We need the floor of a driverless tote robot's chassis, 300 a year, at least 30 mm above the ground and inside bodywork of 880 x 1,780 mm with 100 mm corners. From a point on the ground under the drive axle (x across, y rearward), it joins upright frame webs, 6 mm thick, along x = ±257 and ±433 and 12 mm square cover posts at (±290, -85), (±200, 64), (±290, 455), (±278, 760), (330, 536) and (386, 536), and takes 2.2 kN upward at each wheel rocker's pivot at (±356, -170). It must clear 200 x 50 wheels at x = ±375 and castors that sweep a radius of 80 about (±355, ±635), carry a 22 kg battery of 400 x 250 at y = 705 and an electronics plate from y = -665 to -90 that is cooled from below, and let a camera at the origin, 105 up with a 40 mm ring light, see 80 x 120 of ground. M4 threads in it hold the camera's standoffs at (0, ±60), a servo drive at (180, 322) and (180, 478), a brake chopper at (180, 147) and (180, 303), a contactor at (-162.5, 392) and (-162.5, 478), and a sounder at (172, -842) and (238, -842). A 150 x 240 power board about (-165, 250) stands on eleven M3 standoffs: eight at x = -235 and -95, with y = 135, 210, 290 and 365 on each line, and three at (-190, 182), (-190, 312) and (-137, 360). M5 threads take the screws of the battery's strap at (±222, 687) and (±222, 723) and the electronics plate's standoffs at (±100, -650) and (±100, -105). A static strap 24 wide hangs through the floor at (-50, -840), held by an M5 screw 18 behind. Above the floor, the mast's seats are welded between the webs from y = 120 to 440.

The plate ties the frame's uprights together and has to leave room for two drive wheels and four castors. I laser-cut it from 5 mm S235, which welds to the webs and gives M5 screws six turns of thread without nuts. It is coated after welding.

It measures 860 x 1,760 mm, 10 inside the bodywork all round. The wheel openings leave 8 mm beside each tyre. The castor notches reach 82 mm from the swivel, 2 more than the sweep, and are open to the outside.

Square holes of 12.3 mm locate the posts for welding. A 450 x 515 opening lets air reach the electronics plate. At the plate's underside the camera's rays spread to about 68 x 96 mm, so its window is 72 x 100. Further openings under the rockers let dirt fall out, and two beside the rear webs give a way in to weld the mast's seats.

CAD program (build123d, mm):

```python
"""Base plate. Its underside lies on z = 0, which is 31 above the ground."""

from build123d import *

LEFT = (1, 0, 0)
RIGHT = (-1, 0, 0)
REAR = (0, 1, 0)
UP = (0, 0, 1)
SIDES = {1: "left", -1: "right"}


def pairs(*points):
    """Each point and its mirror image across the first coordinate."""
    return [(s * p[0], *p[1:]) for p in points for s in SIDES]


def corners(a, b, about=(0, 0)):
    return [(about[0] + i * a / 2, about[1] + j * b / 2) for i in (-1, 1) for j in (-1, 1)]


BODY_W = 880
BODY_L = 1780
BODY_R = 100
POCKET_POSTS = [(330, 536), (386, 536)]
MIDDLE_POSTS = pairs((290, -85), (200, 64))
REAR_POSTS, POST_W = pairs((290, 455), (278, 760)), 12
BASE_Z, BASE_T, FRAME_INSET = 31, 5, 10
FLOOR_Z, FRAME_X = BASE_Z + BASE_T, BODY_W / 2 - FRAME_INSET
SPAR_X = 260
CASTOR_AT = (355, 635)
CASTOR_ROOM = 84
SEAT_Y = (120, 440)
WHEEL_D = 200
WHEEL_X = 375
AXLE = (0, WHEEL_D / 2)
SWING_PIVOT = (-170, AXLE[1])
SWING_STOP = (-466, AXLE[1])
UNITS = {"Servo drive": (140, 90, 40, 5, 1), "Safety controller": (260, 95, 58, 10, 2), "Computer": (180, 100, 55, 6, 1),
         "Converter": (110, 80, 40, 4, 1), "Contactor": (70, 55, 60, 1, 1), "Fork drive": (110, 56, 32, 5, 1),
         "Brake chopper": (140, 90, 45, 1, 1), "Sounder": (50, 40, 56, 1, 1), "Pick camera": (80, 36, 40, 1, 1),
         "Release converter": (60, 40, 30, 1, 1), "Charge fuse": (60, 40, 30, 2, 1)}
UNIT_X = 135
PLATE_Y = (-665, -90)
PLATE_FEET = pairs((100, -650), (100, -105))
REAR_UNITS = [("Servo drive", 1, 400), ("Contactor", -1, 435), ("Brake chopper", 1, 225)]
SOUNDER_AT, CAMERA_SCREWS, STRAP_AT = (205, -822), [(0, -60), (0, 60)], (-50, -840)
BASE_WINDOW = (72, 100)
BATTERY_Y = 705
BATTERY_SCREWS = pairs((222, BATTERY_Y - 18), (222, BATTERY_Y + 18))
POWER_BOARD_AT = (-165, 250)
POWER_BOARD_HOLES = [*corners(140, 230), *corners(140, 80), (-25, -68), (-25, 62), (28, 110)]


def facing(origin, normal, x_dir=None):
    return Plane(origin, x_dir or (REAR if abs(normal[0]) > 0.5 else LEFT), normal)


def aim(origin, normal=UP, x_dir=None):
    return facing(origin, normal, x_dir).location


def rect(x0, x1, y0, y1, r=0, mode=Mode.ADD):
    with Locations(((x0 + x1) / 2, (y0 + y1) / 2)):
        if r:
            RectangleRounded(abs(x1 - x0), abs(y1 - y0), r, mode=mode)
        else:
            Rectangle(abs(x1 - x0), abs(y1 - y0), mode=mode)


def dots(d, points, mode=Mode.SUBTRACT):
    with Locations(*points):
        Circle(d / 2, mode=mode)


def body_plan(grow=0):
    RectangleRounded(BODY_W + 2 * grow, BODY_L + 2 * grow, BODY_R + grow)


def unit_place(s, y, z, x=UNIT_X):
    """An electric unit on side s, with its sockets toward the middle."""
    return aim((s * x, y, z), UP, (0, -s, 0))


def unit_screws(name, place):
    length, depth = UNITS[name][:2]
    return [tuple((place * Pos(s * (length / 2 + 8), depth / 2)).position)[:2] for s in SIDES]


SOUNDER_PLACE = aim((*SOUNDER_AT, FLOOR_Z), UP, RIGHT)

units = [p for name, s, y in REAR_UNITS for p in unit_screws(name, unit_place(s, y, 0))]
swept = CASTOR_ROOM - 2
with BuildPart() as part:
    with BuildSketch():
        body_plan(-FRAME_INSET)
        for s in SIDES:
            rect(s * (WHEEL_X - 33), s * (WHEEL_X + 33), -96, 96, 8, Mode.SUBTRACT)
            for y in (-CASTOR_AT[1], CASTOR_AT[1]):
                rect(s * (CASTOR_AT[0] - swept), s * BODY_W, y - swept, y + swept, 20, Mode.SUBTRACT)
            rect(s * (SPAR_X + 25), s * (FRAME_X - 25), SEAT_Y[0] + 30, SEAT_Y[1] - 10, 25, Mode.SUBTRACT)  # way in to weld the mast seat
            rect(s * (SPAR_X + 20), s * (FRAME_X - 20), SWING_STOP[0] + 55, SWING_PIVOT[0] - 70, 25, Mode.SUBTRACT)  # dirt falls out under the rocker
        rect(-225, 225, PLATE_Y[0] + 30, PLATE_Y[1] - 30, 30, Mode.SUBTRACT)  # the electronics plate is cooled from below
        rect(-175, 175, BATTERY_Y - 105, BATTERY_Y + 105, 30, Mode.SUBTRACT)
        rect(STRAP_AT[0] - 16, STRAP_AT[0] + 16, STRAP_AT[1] - 4, STRAP_AT[1] + 4, 3, Mode.SUBTRACT)
        with Locations(*MIDDLE_POSTS, *REAR_POSTS, *POCKET_POSTS):
            Rectangle(POST_W + 0.3, POST_W + 0.3, mode=Mode.SUBTRACT)
        RectangleRounded(*BASE_WINDOW, 6, mode=Mode.SUBTRACT)  # the floor camera's view
        dots(5, [*BATTERY_SCREWS, *PLATE_FEET, (STRAP_AT[0], STRAP_AT[1] + 18)])
        dots(4, units + CAMERA_SCREWS + unit_screws("Sounder", SOUNDER_PLACE))
        with Locations(POWER_BOARD_AT):
            dots(3, POWER_BOARD_HOLES)
    extrude(amount=BASE_T)

result = part.part
```
